- Job: the top cover of a warehouse robot. It hides the wiring deck and leaves the controls and charging pad open.
- Datum: middle of the deck's top face, in mm; the deck is 670 by 506.
- Seats facing up, M4: (±300, ±70), 14 above the deck.
- Seats facing out, M3: (0, ±271) at 55 below; (±353, ±222) at 42 below.
- What comes through: a pad 240 square in the middle; a lamp of 56 diameter at (−276, −135); antennas of 14 at (−257, −190) and (283, −190).
- Worked by hand: an 80 mm switch at (172, 155) and a 38 mm stop button at (281, 190), with a 12 mm antenna at (243, 176) between them.
- Room: 755 by 555 overall, and no higher than the charging contacts, 31 above the deck.
- Load: handling only. Indoors, dusty.
- 400 a year.

A large, light shell with no load, 400 times a year, suits vacuum forming in 3 mm ABS. One raised tool makes it, and a router cuts the openings. The shell has half as much area again as its outline, so the sheet thins to about 2 mm on average, and further in the sides, which a cover that is only handled can bear. The model shows 3 mm throughout.

The tool sets the shape. The skirt leans 3° over its first 25 mm and the sides 9° above that, so the sheet releases. Corners have a 45 mm radius and the top edge 18 mm. At 722 by 554 mm the cap stays inside the room, and its top lies 17 mm above the deck, under the contacts.

The pad gets a 244 mm square hole and the lamp a 60 mm one, 2 mm clear all round. The switch, stop button and short antenna share one window, so a hand can reach them. About 16 mm of sheet stays between that window and the pad's hole.

Four 5.5 mm holes take the M4 screws on top with play for the formed sheet. Six 4.5 mm holes take the M3 screws in the sides. The usual 3.4 mm would leave only 0.2 mm of play each way, and a formed and routed sheet is easily 0.5 mm out; 4.5 mm leaves 0.75 mm. A washer of 7 mm, 0.5 mm thick, goes under each screw's head, as the 5.7 mm head alone wouldn't cover a hole that lies 0.75 mm off.

The model, in CadQuery:

```python
"""Cap. Its z = 0 is the lower edge, 87 under the deck's top face.

CAP_Z and SKIRT_SCREWS give heights above the rail that the robot runs on; the deck's top face is at 890 there.
"""

import cadquery as cq

CLEAR = {4: 4.5, 5: 5.5}


def quad(x, y):
    return [(x, y), (-x, y), (-x, -y), (x, -y)]


SKIN = 3
DRAFT = 3
CAP, CAP_Z, CAP_CORNER, CAP_EDGE, CAP_SKIRT, CAP_LEAN = (722, 554), (803, 907), 45, 18, 25, 9
CAP_HEIGHT = CAP_Z[1] - CAP_Z[0]
CAP_SCREWS = quad(300, 70)
SKIRT_SCREWS = {"Side": [(0, 835)], "End": [(222, 848), (-222, 848)]}
CAP_WINDOW = [(318, 125, 20), (318, 224, 20), (150, 224, 30), (105, 160, 30), (160, 92, 30), (215, 92, 30)]
PAD = 240
LONG_ANTENNAS = [(-257, -190), (283, -190)]
LAMP_AT = (-276, -135)


def cap_body(inset=0):
    base = cq.Sketch().rect(CAP[0] - 2 * inset, CAP[1] - 2 * inset).vertices().fillet(CAP_CORNER - inset)
    return (
        cq.Workplane("XY")
        .placeSketch(base)
        .extrude(CAP_SKIRT, taper=DRAFT)
        .faces(">Z")
        .wires()
        .toPending()
        .extrude(CAP_HEIGHT - CAP_SKIRT - inset, taper=CAP_LEAN)
        .faces(">Z")
        .edges()
        .fillet(CAP_EDGE - inset)
    )


def cap_window():
    """The window's prism, with each corner (x, y, radius) rounded."""
    window = cq.Workplane("XY").polyline([(x, y) for x, y, _ in CAP_WINDOW]).close().extrude(CAP_HEIGHT)
    for x, y, radius in CAP_WINDOW:
        window = window.edges(cq.selectors.NearestToPointSelector((x, y, CAP_HEIGHT / 2))).fillet(radius)
    return window


def skirt_holes(plane, points, reach):
    """Holes across the whole cap, through both opposite walls."""
    return (
        cq.Workplane(plane, origin=(0, 0, -CAP_Z[0]))
        .pushPoints(points)
        .circle(CLEAR[4] / 2)  # for M3 screws with washers: the formed sheet needs the play
        .extrude(reach, both=True)
    )


pad = cq.Workplane("XY").rect(PAD + 4, PAD + 4).extrude(CAP_HEIGHT).edges("|Z").fillet(12)

cap = (
    cap_body()
    .cut(cap_body(SKIN))
    .cut(pad)
    .cut(cap_window())
    .pushPoints([LAMP_AT])
    .circle(30)
    .cutBlind(CAP_HEIGHT)
    .pushPoints(LONG_ANTENNAS)
    .circle(10)
    .cutBlind(CAP_HEIGHT)
    .pushPoints(CAP_SCREWS)
    .circle(CLEAR[5] / 2)
    .cutBlind(CAP_HEIGHT)
    .cut(skirt_holes("XZ", SKIRT_SCREWS["Side"], CAP[1] / 2))
    .cut(skirt_holes("YZ", SKIRT_SCREWS["End"], CAP[0] / 2))
)

result = cap
```
